This part closes the underside of a folding quadcopter and carries both rear arm hinges. Datum: ground z 0, centreline x 0, y aft; mm.

The hull's rim is 44.8 wide, at z 20 from y −48.6 to 45. Behind y 47, hinge cap and tail meet yours at z 25.8. Four hull bosses, 4.8 across and cored for 2.2 screws, end at z 19, at (±15, −16.5) and (±8, 56).

Each arm turns about (±30, 71) on a 3 mm pin ending at z 8.2. Its knuckle, 17 across, rides at z 13 on a 0.3 shim. The arm's underside drops from z 13 at 24 mm out to z 9.7 at 27 mm. Stop the arm, 12 wide beside the knuckle and 14.7 from 27 mm out, at 37.5° aft of abeam and 121° further forward.

The cap screws down at (±6, 65) and (±17, 75), and pulls up with 36 N per hinge. A landing puts 17 N on the arm at 109 mm.

Three 1.2 mm leads enter beside each hinge. The motor driver above needs air. An aerial, 20 x 7, is stuck flat on your floor at (0, −12). 50,000 a year.

The hinges decide this shape; the rest is a tray. I mould it in ABS with 1.8 mm walls and the floor at z 11.2; the cavity leaves downward.

A lug runs out under each arm with its face at z 12.7, leaving room for the shim. It is hollowed from below to 1.3 mm walls, because a solid lug would sink, and a boss inside takes the pin. The hollow runs in under the tray's edge, to x 21.3, so that 1.3 mm is left along the lug's root too. If it stopped clear of the tray, at x 24.8, it would leave a solid bar 4.7 mm thick there, which would sink. The slanted wall beside the lug stops the open arm, and a ledge further forward stops the folded one.

The springs try to part lug and cap for the product's whole life. Ribs therefore join the cap's rear screw bosses to each other and to the rear wall, and three more run under the floor from lug to lug.

Collars 1.2 mm high locate the hull's bosses. A slotted rib grips each arm's leads, and 28 slots of 11 x 2 mm in the floor let in air for the driver. They leave the floor whole from y −22 to −5 for the aerial.

CAD program (FreeCAD, mm):

```python
"""Belly cover."""

import math
import FreeCAD as App
import Part
from FreeCAD import Vector

WALL = 1.8
DRAFT = 1
SLOPE = math.tan(math.radians(DRAFT))
SEAM_GAP = 0.15  # between covers
LARGE = dict(pilot=1.7, clear=2.5, boss=5.0, well=5.0)  # thread-forming screw
COLLAR_H = 1.2  # round a screw boss: it locates the hull's boss
BELLY_Z = 11.2
BELLY_SEAM = 20
YOKE_Z = 25.8  # the belly cover's raised rim at the tail
TUB_HALF = 22.4
TUB_FRONT = [(BELLY_SEAM, -48.6), (44, -55), (50, -57.2), (53, -60), (54.5, -64)]  # (z, y) of the hull's front wall, from its rim up
YOKE_NOTCH = [(45, BELLY_SEAM), (47, YOKE_Z + 2), (59.5, 39.3), (95, 39.3)]  # (y, z)
BELLY_SCREWS = [(15, -16.5), (8, 56)]
BELLY_BOSS_Z = 19
TAIL_CHAMFER = 5.2
EAR_BOTTOM = 8.5
EAR_PLAN = [(20, 45.5, 0), (30.6, 49.5, 6), (38.8, 59, 10), (39, 76, 10), (34, 85, 3), (20, 85, 0)]
YOKE_SCREWS = [(6, 65), (17, 75)]
WEB_T = 1.3  # ribs that lead each hinge spring's lasting force from its lug and its cap to the screws
WEB_END = (25, 89.8)  # in the belly's rear wall
NECK = 6
STOP_LEDGE = (24, 44)
REAR = dict(hinge=(30, 71), heading=37.5, fold=121, turn=-1, z0=13, half=7.4, step=(24, 27, 9.7))
LEAD_D = 1.2
LEAD_Z = 2.15
REAR_FORK = (17.3, 48)
LEAD_GRIP = LEAD_D - 0.15  # the slots in the ribs for the leads squeeze the insulation
PIN_D = 3
PIN_DEPTH = 4.8
PIN_PLAY = 0.1
SHIM_T = 0.3
SWING_R = 10.6  # room round a knuckle for its wires


def spot(axis, u, v, w):
    """A point at (u, v) in the plane square to the axis, at w along it."""
    return Vector(*{"z": (u, v, w), "y": (u, w, v), "x": (w, u, v)}[axis])


def both(half):
    """A whole outline, or a pattern, from its +x half."""
    return [*half, *((-p[0], *p[1:]) for p in reversed(half))]


def oblong(width, height, r=0, at=(0, 0)):
    return [(at[0] + i * width / 2, at[1] + j * height / 2, r) for i, j in ((1, -1), (1, 1), (-1, 1), (-1, -1))]


def span(u0, u1, v0, v1, r=0):
    return oblong(u1 - u0, v1 - v0, r, ((u0 + u1) / 2, (v0 + v1) / 2))


def polar(r, angle, at=(0, 0)):
    return at[0] + r * math.cos(math.radians(angle)), at[1] + r * math.sin(math.radians(angle))


def outline(corners, place, grow=0):
    """A closed wire through corners (u, v) or (u, v, radius), moved outward by grow; place(u, v) puts it in space."""
    points = [Vector(c[0], c[1], 0) for c in corners]
    hand = math.copysign(1, sum(a.cross(b).z for a, b in zip(points, points[1:] + points[:1])))
    edges, ends = [], []
    for k, corner in enumerate(corners):
        p = points[k]
        into = (p - points[k - 1]).normalize()
        out = (points[(k + 1) % len(points)] - p).normalize()
        turn = math.atan2(into.cross(out).z, into.dot(out))
        p = p + (into + out).cross(Vector(0, 0, hand)) * (grow / (1 + into.dot(out)))
        r = max(corner[2] + grow * math.copysign(1, turn * hand), 0.2) if len(corner) > 2 and corner[2] else 0
        lead = r * math.tan(abs(turn) / 2)
        middle = p + (out - into).normalize() * (r / math.cos(turn / 2) - r) if r else p
        ends.append([place(q.x, q.y) for q in (p - into * lead, middle, p + out * lead)])
    for (start, middle, end), (following, *_) in zip(ends, ends[1:] + ends[:1]):
        if (end - start).Length > 1e-5:
            edges.append(Part.Arc(start, middle, end).toShape())
        if (following - end).Length > 1e-5:
            edges.append(Part.LineSegment(end, following).toShape())
    return Part.Wire(edges)


def section(corners, w, axis="z", grow=0):
    return outline(corners, lambda u, v: spot(axis, u, v, w), grow)


def lofted(sections):
    """A solid through sections."""
    return Part.makeLoft(sections, True, True)


def prism(corners, start, end, axis="z", draft=DRAFT, grow=0):
    """An outline drawn from start to end along an axis. It has its size at start and narrows by the draft."""
    first, loss = section(corners, start, axis, grow), abs(end - start) * math.tan(math.radians(draft))
    if draft:
        return lofted([first, section(corners, end, axis, grow - loss)])
    return Part.Face(first).extrude(spot(axis, 0, 0, end - start))


def post(d, start, end, axis="z", draft=DRAFT):
    """A round boss or core pin from start to end along an axis. It is d across at start and narrows by the draft."""
    length, base, way = abs(end - start), spot(axis, 0, 0, start), spot(axis, 0, 0, end - start)
    if draft:
        return Part.makeCone(d / 2, d / 2 - length * math.tan(math.radians(draft)), length, base, way)
    return Part.makeCylinder(d / 2, length, base, way)


def block(x=(-200, 200), y=(-200, 200), z=(-200, 200)):
    """A box between two limits on each axis; one left out reaches past the whole body."""
    return Part.makeBox(x[1] - x[0], y[1] - y[0], z[1] - z[0], Vector(x[0], y[0], z[0]))


def web(a, b, start, end):
    """A rib between two points of the plan; it is WEB_T thick at its free edge, which lies at start."""
    heading = math.degrees(math.atan2(b[1] - a[1], b[0] - a[0]))
    plan = [polar(v, heading + 90, polar(u, heading, a)) for u, v, _ in span(0, math.dist(a, b), -WEB_T / 2, WEB_T / 2)]
    return prism(plan, start, end, draft=-0.6)


def pilot(screw, mouth, way, depth, axis="z"):
    """The cored hole for a thread-forming screw, with its lead-in; it runs from the mouth the given way."""
    hole = post(screw["pilot"] + 0.04, mouth, mouth + way * depth, axis, 0.6)
    return hole.fuse(post(screw["pilot"] + 0.5, mouth, mouth + way * 0.4, axis, 35))


def pair(part):
    """A feature of the left side, and its twin on the right."""
    return [part, part.mirror(Vector(0, 0, 0), Vector(1, 0, 0))]


def copies(part, places):
    """The same feature at each (x, y) of the plan."""
    return [part.translated(Vector(x, y, 0)) for x, y in places]


def on_arm(arm, x, y, fold=0):
    """Where a point of a left arm lies in the body's plan."""
    heading = arm["heading"] + arm["turn"] * fold
    return polar(y, heading + 90, polar(x, heading, arm["hinge"]))


def lead_fork(x, y, floor, arm, wall):
    """A slotted rib from the floor to the wall, which holds the three leads of a motor."""
    bed = arm["z0"] + LEAD_Z - LEAD_D / 2 - 0.05
    rib = prism(span(x - 2.1, wall, y - 0.8, y + 0.8), floor - 0.5, bed + 3 * LEAD_D + 0.8, draft=0.6)
    return rib.cut(prism(oblong(LEAD_GRIP, 4, 0, (x, y)), bed, bed + 6, draft=-0.6))


def pin_seat(mouth, floor):
    way = math.copysign(1, floor - mouth)
    return post(PIN_D + PIN_PLAY, mouth, floor, draft=0).fuse(post(PIN_D + 0.7, mouth, mouth + way * 0.4, draft=40))


EAR_Z = REAR["z0"] - SHIM_T


def belly_body(inset=0):
    rows = ((BELLY_Z + inset, 2.6, -44.2, 89.5), (BELLY_Z + 0.9 + inset * 0.7, 1, -45.8, 91), (BELLY_Z + 2.8 + inset * 0.4, 0.1, -47, 92.2),
            (BELLY_SEAM, 0, TUB_FRONT[0][1], 94.2), (YOKE_Z + inset, -0.1, -50, 96))
    body = lofted([section(both([(TUB_HALF - less, front, 4.5), (TUB_HALF - less, rear - TAIL_CHAMFER, 2), (TUB_HALF - less - TAIL_CHAMFER, rear, 2.5)]),
                           z, grow=-inset) for z, less, front, rear in rows])
    yoke = prism(both([(18, 66), on_arm(REAR, -3, NECK - 0.6), (*on_arm(REAR, 12.2, NECK - 0.6), 0), (35.4, 88, 2), (20, 92.5, 0)]),
                 YOKE_Z + inset, BELLY_Z + inset, grow=-inset)
    return body.fuse(yoke)


def stop_ledge_plan():
    """The ledge in the plane of the floor that stops a folded rear arm."""
    flank = REAR["half"] - (EAR_Z - REAR["step"][2]) * SLOPE + 0.02
    near, far = (on_arm(REAR, x, -flank, REAR["fold"]) for x in STOP_LEDGE)
    return [(19, near[1]), near, (*far, 1.5), (19, far[1] - 7)]


def rear_swing():
    """What the left rear arm sweeps above its lug. The slanted wall stops it when open."""
    hinge = REAR["hinge"]
    wall, front = TUB_HALF - 0.15, stop_ledge_plan()[-1][1]
    inside, end = TUB_HALF - WALL - 1, hinge[1] - 6.5  # the wall ends square beside the leads
    plan = [(wall, front), (60, front), on_arm(REAR, 30, NECK + 0.02), on_arm(REAR, 0, NECK + 0.02), (inside, hinge[1]), (inside, end), (wall, end)]
    knuckle = post(2 * SWING_R, EAR_Z, 40, draft=-0.6).translated(Vector(hinge[0], hinge[1], 0))
    return prism(plan, EAR_Z, 40, draft=-0.6).fuse(knuckle)


def belly_rim_cut():
    """Lowers the rim ahead of the rear hinges."""
    return prism([(-70, BELLY_SEAM), (YOKE_NOTCH[0][0] + SEAM_GAP, BELLY_SEAM), (YOKE_NOTCH[1][0], YOKE_Z + 1), (-70, YOKE_Z + 1)], -60, 60, "x", 0)


def belly_vents():
    return [prism(oblong(11, 2, 0.9, (side * 7.5, y)), 9, 14, draft=0) for side in (1, -1) for y in (*range(-38, -22, 5), *range(-4, 42, 5))]


def ear_pocket():
    """The hollow under the left lug; it leaves a wall of 1.3 all round, also along the root."""
    return prism(EAR_PLAN, EAR_BOTTOM - 1, BELLY_Z - 0.1, grow=-1.3)


belly = belly_body()
belly = belly.fuse(pair(prism(EAR_PLAN, EAR_Z, EAR_BOTTOM)))
belly = belly.fuse(pair(prism(stop_ledge_plan(), EAR_Z, BELLY_Z)))
for plan in (EAR_PLAN, stop_ledge_plan()):
    belly = belly.fuse(pair(prism(plan, EAR_Z, EAR_Z + 2.5, draft=0).common(block(x=(0, TUB_HALF - 0.1)))))
belly = belly.removeSplitter()
belly = belly.cut(belly_body(WALL))
belly = belly.cut(pair(rear_swing()))
belly = belly.cut(pair(ear_pocket()))
belly = belly.cut(belly_rim_cut())
belly = belly.fuse(pair(lead_fork(*REAR_FORK, BELLY_Z + WALL, REAR, TUB_HALF - 1.2)))

y, boss = REAR["hinge"][1], YOKE_SCREWS[1]
belly = belly.fuse(web(*both([boss]), YOKE_Z - 1.5, EAR_Z - 0.5))
belly = belly.fuse(pair(web(boss, WEB_END, YOKE_Z - 1.5, EAR_Z - 0.5)))
for dy in (-5, 0, 5):  # under the floor, from lug to lug
    belly = belly.fuse(web(*both([(EAR_PLAN[2][0] - 0.7, y + dy)]), EAR_BOTTOM, BELLY_Z + 0.3))

hinges = both([REAR["hinge"]])
belly = belly.fuse(copies(post(6, EAR_Z - 1, REAR["z0"] - PIN_DEPTH - 1.2), hinges))
belly = belly.cut(copies(pin_seat(EAR_Z, REAR["z0"] - PIN_DEPTH), hinges))

screws = both(YOKE_SCREWS)
belly = belly.fuse(copies(post(LARGE["boss"], YOKE_Z, EAR_Z - 0.5, draft=-0.6), screws))
belly = belly.cut(copies(pilot(LARGE, YOKE_Z, -1, 11), screws))

screws = both(BELLY_SCREWS)
belly = belly.fuse(copies(post(LARGE["well"] + 2.2, BELLY_BOSS_Z + COLLAR_H, EAR_Z - 0.5, draft=-DRAFT), screws))
belly = belly.cut(copies(post(LARGE["boss"] + 0.05, BELLY_BOSS_Z, BELLY_BOSS_Z + 2, draft=-5), screws))
belly = belly.cut(copies(post(LARGE["well"], BELLY_BOSS_Z - WALL, BELLY_Z - 1, draft=-DRAFT), screws))
belly = belly.cut(copies(post(LARGE["clear"], BELLY_Z, BELLY_BOSS_Z + 1, draft=0), screws))
belly = belly.cut(belly_vents())

result = belly.removeSplitter()
Part.show(result)
```
